The fixed shaft inside a conveyor roller; it also spaces the two side linkages. 45,000 a year. Positions are from mid-length.

- Ball bearings with an 8.2 mm hexagon bore sit near each end, their inner rings' outer faces at 158 mm. They need about 0.4 mm of end float, so that the end bolts put no thrust on the balls.
- The roller ends at 160 mm. Hollow pivots butt against the shaft at 165.5 mm. At the end rollers, 3 mm brackets centred at 178.5 mm carry these pivots.
- An M5 bolt comes through each pivot, reaches up to 10.5 mm into the shaft and is tightened to 3 N m with hand tools.
- Roller load: up to 490 N, when a heavy carton leaves over the end roller.
- Indoors, dusty.

Someone has to stop the shaft turning while its end bolts are tightened. An 8 mm hexagon bar allows that: 5.5 mm of it shows beside the roller, enough for a thin spanner. It also fits the bearings' bore without a key.

The bar is 331 mm long, so its ends seat on the pivots and set the spacing. Each end is tapped M5 for 12 mm, in a hole drilled 16 mm deep to give the tap room. A 1 mm groove, 7 mm in diameter, takes an E-clip that stands 0.4 mm outside the bearing's inner ring.

The groove lies over the thread and leaves 18.8 mm² of steel there. The bolt's 3,000 N puts at most 160 MPa on it; half the roller load, 245 N held at the bracket's middle, 20.2 mm from the groove's inner edge, adds up to about 199 MPa. Together that is 359 MPa, below the roughly 400 MPa at which drawn 11SMnPb30 bar yields. Free-cutting 11SMnPb30 suits the grooving and tapping. The finish is zinc.

The part in OpenSCAD (millimetres):

```openscad
// Axle.

$fn = 96;

WIDTH = 440;
LEG = 40;
BRACKET_T = 3;
BED_PLAY = 0.1;  // clearance at each bracket, for its paint
LINK_T = 2.5;
RIVET_HEAD_T = 3;
RIVET_TAIL_T = 0.4;
FACE_PLAY = 0.1;  // at each face of a link on its rivet
SHIM_T = 1;
ROLLER_LENGTH = 320;
RACE_SUNK = 2;
AXLE_FLATS = 8;  // hexagon bar: a spanner holds it beside the roller
TAP_DRILL = 4.2;
TAP_DEEP = 12;
DRILL_DEEP = 16;
CLIP_GROOVE = 7;
CLIP_T = 0.9;
GROOVE_W = 1;
ROLLER_FLOAT = 0.4;  // at each clip, so that the balls take no thrust from the bolts
M5 = 5;
WASHER_T = 1.6;
LEG_Y = (WIDTH - LEG) / 2;
FACE_Y = LEG_Y - LEG / 2;  // the legs' inner faces
BRACKET_Y = FACE_Y - BRACKET_T;
BACK = SHIM_T / 2 + FACE_PLAY;  // from a linkage's middle to the back of a link
RIVET_GRIP = 2 * (BACK + LINK_T + FACE_PLAY);  // from the head to the shoulder
HEAD_Y = BRACKET_Y - BED_PLAY;  // the rivets' outer ends
LINK_Y = HEAD_Y - RIVET_HEAD_T - RIVET_GRIP / 2;  // the middle of each linkage
WASHER_Y = LINK_Y - RIVET_GRIP / 2 - WASHER_T;
TAIL_Y = WASHER_Y - RIVET_TAIL_T;  // the hollow pivots' inner ends, on which the axle seats
CLIP_Y = ROLLER_LENGTH / 2 - RACE_SUNK + ROLLER_FLOAT;
eps = 0.01;

module groove() {
    translate([0, 0, CLIP_Y + CLIP_T - GROOVE_W])
        linear_extrude(GROOVE_W)
            difference() {
                circle(r = AXLE_FLATS);
                circle(d = CLIP_GROOVE);
            }
}

module tapped_hole() {
    translate([0, 0, TAIL_Y - DRILL_DEEP])
        cylinder(d = TAP_DRILL, h = DRILL_DEEP + eps);
    translate([0, 0, TAIL_Y - TAP_DEEP])
        cylinder(d = M5, h = TAP_DEEP + eps);
}

module axle() {
    difference() {
        cylinder(d = AXLE_FLATS / cos(30), h = 2 * TAIL_Y, center = true, $fn = 6);
        for (end = [0, 1])
            mirror([0, 0, end]) {
                groove();
                tapped_hole();
            }
    }
}

axle();
```
